Last third of the heat-rejecting tube on the back of a freezer. x is from the centre line, y from the cabinet front, z from the floor.
- It continues a 5.5 mm tube that ends at x -262, y 707, z 790, heading to -x. A sleeve of 5.6 mm bore joins the two.
- It ends over a 4 mm copper tube that points rearward at x 288, z 182 and starts at y 620; brazed, with an 8 mm lap.
- In between, level runs 50 mm apart, down to z 440, all in the plane y 707. Steel wires are resistance-welded across both faces, from x -238 to 238.
- A bracket is welded on near x 358, z 430.
- Stay within x ±373 and, above z 405, behind the back sheet at y 680. Below that the compressor space is open to the rear.
- Pressure 25 bar. Tube comes in 6 m lengths. Dusty room air.
- 3,000 a year.

Steel wires must be resistance-welded to it, so the tube is steel too: 5.5 mm outside with a 0.7 mm wall. That leaves a bore of 4.1 mm, which slips over the 4 mm copper tube for brazing without a separate fitting. At 25 bar the hoop stress is 2.5 MPa x 4.1 / (2 x 0.7) = 7 MPa.

Every corner has a 25 mm radius. That is half the spacing of the runs, so each turn becomes one smooth half circle. The runs reach x ±320, and the turns start at ±295, well outside the wires.

The lowest run carries on to x 358, where the tube passes the bracket and drops clear of the welded field. At z 182 it turns inward and then forward, ending at y 612 for the 8 mm lap.

The developed length is about 5.2 m, so it comes from one stock length with no joint of its own. It is dipped black after welding, with the ends masked for brazing.

The model, in build123d:

```python
"""Lower condenser."""

from build123d import *

Y = Vector(0, 1, 0)
SIDES, CUT = (-1, 1), Mode.SUBTRACT
BASE = 128
CONDENSER_Y = 707
CONDENSER_D = 5.5
ROWS = [1440 - 50 * k for k in range(21)]
LOOP_X = 358
LOOP_IN = Vector(288, 620, 182)
COMPRESSOR = Vector(0, 570, BASE)
HOT_STUB = Vector(-60, 80, 84)


def bent(corners, d, r, wall=0):
    """Wire or tube, bent to radius r at each corner."""
    with BuildPart() as part:
        with BuildLine() as path:
            FilletPolyline(*corners, radius=r)
        with BuildSketch(Plane(Vector(corners[0]), z_dir=Vector(corners[1]) - Vector(corners[0]))):
            Circle(d / 2)
            if wall:
                Circle(d / 2 - wall, mode=CUT)
        sweep(path=path.wire())
    return part.part


SOCKET = 8  # lap of a brazed joint
HOT = COMPRESSOR + HOT_STUB
ZIGZAG = [(s * 320 * (-1) ** k, CONDENSER_Y, z) for k, z in enumerate(ROWS) for s in SIDES][1:-1]
SERPENTINE = ([HOT, (HOT.X, CONDENSER_Y, HOT.Z), (-LOOP_X, CONDENSER_Y, HOT.Z), (-LOOP_X, CONDENSER_Y, ROWS[0])] + ZIGZAG
              + [(x, CONDENSER_Y, z) for x, z in ((LOOP_X, ROWS[-1]), (LOOP_X, LOOP_IN.Z), (LOOP_IN.X, LOOP_IN.Z))] + [LOOP_IN - Y * SOCKET])
SEAMS = [Vector(-262, CONDENSER_Y, ROWS[k]) for k in (5, 13)]  # three stock lengths meet here in brazed sleeves
UPPER_CONDENSER, MIDDLE_CONDENSER, LOWER_CONDENSER = ((corners, CONDENSER_D, 25, 0.7) for corners in (
    [*SERPENTINE[:14], SEAMS[0]], [SEAMS[0], *SERPENTINE[14:30], SEAMS[1]], [SEAMS[1], *SERPENTINE[30:]]))

result = bent(*LOWER_CONDENSER)
```
